An angle sensor reads a steering spindle from above by means of a round magnet, 8 mm across and 3 thick, magnetised across its diameter. This part carries the magnet on the spindle's end.

The spindle is steel. Its end has a central recess 14 mm across and 4 deep; take the end face as z = 0. The magnet's top should stand at z = 2, and the sensor's board starts at z = 4.4. The magnet must run within 0.1 mm of the spindle's axis, and steel close behind or around it would weaken its field. There is no load beyond its own weight, and the space is closed and dry. It turns ±90° only. Eighty a year.

Steel mustn't touch the magnet, so the holder is a non-magnetic cup that keeps it away from the recess's floor and wall. 6061-T6 turns cleanly and holds the fits.

The heights follow from the recess: floor at −4, magnet 3 thick, top wanted at 2. That leaves 3 mm of aluminium under the magnet. The holder is 5 high in all, so its rim stands 1 mm above the spindle and 1 mm below the magnet's top.

Outside it is 14 g6, drawn at 13.99, and the cup is 8.07 to 8.09, drawn at 8.08, for the 8 mm magnet. The fits are this close because 13.95 and 8.1 with ordinary tolerances would miss the 0.1 by 0.03 mm: a recess of 14.018 (H7), a holder of 13.93, a cup of 8.12 and a magnet of 7.95 (8 ± 0.05) give 0.044 + 0.085 = 0.129 mm. With a holder of 13.983 and a cup of 8.09 the two plays add up to 0.0175 + 0.07 = 0.0875 mm off centre at worst, inside the 0.1 allowed. A magnet of 8.05 still goes in, and there is room for a film of thin adhesive. The spindle's designer is asked for 14 H7 on the recess, after any plating, and to have it bored in one chucking with the bearing's seat: only 0.0125 mm off centre is left for the recess itself, which a dial gauge shows as 0.025 mm of run-out. The wall round the magnet is 3.0 mm thick.

Outside, cup and 0.3 mm chamfer are turned in one chucking, which keeps them concentric, and the piece is parted off.

The part in FreeCAD (millimetres):

```python
"""Magnet holder. Centres the encoder's magnet on the spindle, and keeps it off the steel.
Here z = 0 is the recess's floor, 4 mm below the spindle's end face."""

import FreeCAD as App
import Part
from FreeCAD import Vector

MAGNET_D = 8
MAGNET_SINK = 2
HOLDER_D = 14
HOLDER_H = 5
HOLDER_PLAY = 0.01  # outside 14 g6, for an H7 recess
MAGNET_PLAY = 0.08  # cup 8.07 to 8.09, for a magnet of 8 +/- 0.05


def turned(*profile):
    """A body of revolution about z from its (radius, z) corners."""
    points = [Vector(x, 0, z) for x, z in profile]
    face = Part.Face(Part.makePolygon(points + points[:1]))
    return face.revolve(Vector(0, 0, 0), Vector(0, 0, 1), 360)


r, cup, floor = (HOLDER_D - HOLDER_PLAY) / 2, (MAGNET_D + MAGNET_PLAY) / 2, HOLDER_H - MAGNET_SINK

result = turned((0, 0), (r, 0), (r, HOLDER_H - 0.3), (r - 0.3, HOLDER_H), (cup, HOLDER_H), (cup, floor), (0, floor))
Part.show(result)
```
